Each of an access panel's two push latches is built on one base, 100,000 a year, which also sets how flush the door stands. Counting from the latched pin's axis, in mm into the wall and up, the 2.5 mm pin enters from the room sinking 1 in 9, overshoots 4 mm and may sit 2 mm high or low; a lever turns at (2, 23) and its heel must land at height 20, between 8.5 and 10 in, within 3 mm of the base; a shuttle turns at (20, 0), its 3 mm peg swinging at radius 7 from 91 to 145 degrees. Both pivots have 3 mm tails, and in the latched state the spring between lever and shuttle pulls the shuttle's toward the room with 14 N and pushes the lever's into the wall with as much; the frame offers a slot, 15.6 wide and 1.8 deep, floor at -18.6, middle at height 32, with a 10.4 mm rear mouth and dentable lips, and a ledge whose back has radius 22.25 about (-32.25, 17.25).

Everything in the latch takes its place from this piece, so holes, pin slot and window are all punched in one progressive die, in 1.5 mm galvanised DX51D. It has two bends, one for the foot and one for the lever's stop.

The front edge follows the ledge's round back and lies on it. That fixes the depth of the latched pin without adjustment, and a pull on the door presses the plate on the ledge instead of twisting its 9.6 mm neck. The spring does neither: its 14 N on one pivot and 14 N on the other cancel within the plate. The foot sits under both lips, notched in each edge for their dents.

The pin's slot is 7 mm wide, which gives a 2.5 mm pin just over 2 mm up or down, and it slopes with the pin's path. The stop is a tab 6 mm wide and 3 mm high, bent up beside the spine. A curved window, 3.4 mm wide, lets the peg swing and stops it at both ends.

The model, in CadQuery:

```python
"""Latch plate. Its front edge bears on the frame's ledge: that sets the door flush, and a pull on the latch doesn't twist the neck."""

import cadquery as cq
from math import asin, atan2, cos, degrees, radians, sin

OVERALL = 346
DOOR = 300
RIM_HEIGHT = 13                                     # mates with standard 12.5 mm lining
WALL, BEAD = 1.4, 1.5                               # frame rim and webs; round front edge of the door's rim
SLOT, SLOT_HEIGHT, MOUTH, LIP = 15.6, 1.8, 10.4, 1.2                # slot for the steel plates, with room for the coat
STAKE_LENGTH, STAKE_DEPTH, STAKE_RAMP = 7, 0.8, 2.2                 # a dent in each of its lips, with sides of 20 degrees
REBATE = 8.6
T, BEND_R, ROUND, PLAY = 1.5, 1.5, 1, 0.2                           # steel strip
KEY = 15.2
NECK = 9.6
CLIP_LENGTH = 18
CLIP_STAKE = 11
PIN_Y = 20
PIN_Z = 132
PIN_SLOT, PIN_SLOT_END = 7, 3                                       # the pin may stand 2 mm high or low
PLATE_SPINE, PLATE_BACK, PLATE_FOOT, PLATE_ARM = 6, 24, -7, 11
STOP_X, STOP_WIDTH, STOP_HEIGHT = 9.25, 6, 3                        # tab that stops the lever
RIVET_D = 3
LEVER_AT = (2, 23)
CRANK_WIDTH = 6
SHUTTLE_AT = (20, 0)
SWING = (-24, 30)
PEG_AT, PEG_ANGLE, PEG_D = 7, 115, 3                                # its stop peg
UPRIGHT = WALL + T + BEND_R                                         # depth at which an upright leaves its bend
LEDGE_BACK = REBATE + WALL                                          # the plate's front edge bears on it
FRAME_LINE = OVERALL / 2 - LIP - SLOT / 2
AXIS_Y, AXIS_Z = BEAD / 2 - RIM_HEIGHT, (DOOR - BEAD) / 2           # the door turns about its lower bead
ARM_Y, ARM_Z = PIN_Y - AXIS_Y, PIN_Z + AXIS_Z                       # from that axis to the striker pin
LEDGE_R = LEDGE_BACK - AXIS_Y                                       # the ledge is an arc about that axis


def polar(centre, radius, angle):
    """A point on a circle, at an angle in degrees."""
    return (centre[0] + radius * cos(radians(angle)), centre[1] + radius * sin(radians(angle)))


def bend(centre, start, end, width):
    """A right-angle bend of the strip, between two directions from its axis."""
    outer = BEND_R + T
    normal = cq.Vector(start).cross(cq.Vector(end))
    return (
        cq.Workplane(cq.Plane(origin=centre, xDir=start, normal=normal))
        .moveTo(BEND_R, 0)
        .lineTo(outer, 0)
        .threePointArc(polar((0, 0), outer, 45), (0, outer))
        .lineTo(0, BEND_R)
        .threePointArc(polar((0, 0), BEND_R, 45), (BEND_R, 0))
        .close()
        .extrude(width / 2, both=True)
    )


def clip_foot(neck):
    """The foot that lies in the slot; its neck passes between the lips."""
    knee = T / 2 + BEND_R
    plane = cq.Plane(origin=(WALL - PIN_Y, neck, -T / 2), xDir=(0, 0, 1), normal=(-1, 0, 0))
    foot = (
        cq.Workplane(plane)
        .polyline([
            (knee, -NECK / 2), (knee + T, -NECK / 2), (knee + T, -KEY / 2), (CLIP_LENGTH, -KEY / 2),
            (CLIP_LENGTH, KEY / 2), (knee + T, KEY / 2), (knee + T, NECK / 2), (knee, NECK / 2),
        ])
        .close()
        .extrude(-T)
        .edges("|X and (not <Z)")
        .fillet(T / 2)
    )
    # A notch in both edges; the sides of a stake's dent bear on its ends.
    length = STAKE_LENGTH - 2 * STAKE_RAMP * (SLOT_HEIGHT - T) / STAKE_DEPTH
    notches = (
        cq.Workplane(plane)
        .pushPoints([(CLIP_STAKE, -SLOT / 2), (CLIP_STAKE, SLOT / 2)])
        .rect(length, SLOT - MOUTH + T)
        .extrude(-T)
        .edges("|X")
        .fillet(T / 2)
    )
    return foot.cut(notches)


front, neck = LEDGE_BACK - PIN_Y, FRAME_LINE - PIN_Z
stop_top, knee = LEVER_AT[1] - CRANK_WIDTH / 2, STOP_X - T / 2 - BEND_R
way = degrees(atan2(-ARM_Y, ARM_Z))             # the pin's way in
(low, up), slack = SWING, degrees(PLAY / PEG_AT)

# From the neck the plate's edge follows the back of the ledge, and lies on it.
axis = (AXIS_Y - PIN_Y, AXIS_Z - PIN_Z)
rise = degrees(asin((neck - NECK / 2 - axis[1]) / LEDGE_R))
root = polar(axis, LEDGE_R, rise)

pin_slot = (
    cq.Workplane("XY")
    .transformed(rotate=(0, 0, way))
    .center(front, 0)
    .slot2D(2 * (PIN_SLOT_END - front) + PIN_SLOT, PIN_SLOT)
    .extrude(-T)
)

# Window for the shuttle's stop peg
first, last = PEG_ANGLE + low + slack, PEG_ANGLE + up - slack
middle = (first + last) / 2
inner, outer = PEG_AT - PEG_D / 2 - PLAY, PEG_AT + PEG_D / 2 + PLAY
window = (
    cq.Workplane("XY")
    .moveTo(*polar(SHUTTLE_AT, outer, first))
    .threePointArc(polar(SHUTTLE_AT, outer, middle), polar(SHUTTLE_AT, outer, last))
    .tangentArcPoint(polar(SHUTTLE_AT, inner, last), relative=False)
    .threePointArc(polar(SHUTTLE_AT, inner, middle), polar(SHUTTLE_AT, inner, first))
    .tangentArcPoint(polar(SHUTTLE_AT, outer, first), relative=False)
    .close()
    .extrude(-T)
)

plate = (
    cq.Workplane("XY")
    .moveTo(front, PLATE_FOOT)
    .lineTo(PLATE_BACK, PLATE_FOOT)
    .lineTo(PLATE_BACK, PLATE_ARM)
    .lineTo(PLATE_SPINE, PLATE_ARM)
    .lineTo(PLATE_SPINE, neck + NECK / 2)
    .lineTo(UPRIGHT - PIN_Y, neck + NECK / 2)
    .lineTo(UPRIGHT - PIN_Y, neck - NECK / 2)
    .lineTo(*root)
    .threePointArc(polar(axis, LEDGE_R, rise / 2), (front, axis[1]))
    .close()
    .extrude(-T)
    .cut(pin_slot)
)
plate = (
    plate.edges("|Z")
    .filter(lambda e: abs(e.Center().x - front) < 0.01 and e.Center().y < PLATE_ARM
            or e.Center().x > 0 and abs(e.Center().y) > PIN_SLOT - T)
    .fillet(ROUND)
)
plate = plate.edges(cq.selectors.NearestToPointSelector((root[0], root[1], -T / 2))).fillet(ROUND)
plate = plate.pushPoints([LEVER_AT, SHUTTLE_AT]).hole(RIVET_D).cut(window)

# Tab that stops the lever
stop_root = (
    cq.Workplane("XY")
    .center(0, stop_top - STOP_WIDTH)
    .rect(knee, STOP_WIDTH, centered=False)
    .extrude(-T)
)
stop = (
    cq.Workplane("XY", origin=(STOP_X, stop_top - STOP_WIDTH / 2, BEND_R))
    .rect(T, STOP_WIDTH)
    .extrude(STOP_HEIGHT - BEND_R)
)

result = (
    plate
    .union(bend((UPRIGHT - PIN_Y, neck, BEND_R), (0, 0, -1), (-1, 0, 0), NECK))
    .union(clip_foot(neck))
    .union(stop_root)
    .union(bend((knee, stop_top - STOP_WIDTH / 2, BEND_R), (1, 0, 0), (0, 0, -1), STOP_WIDTH))
    .union(stop)
)
```
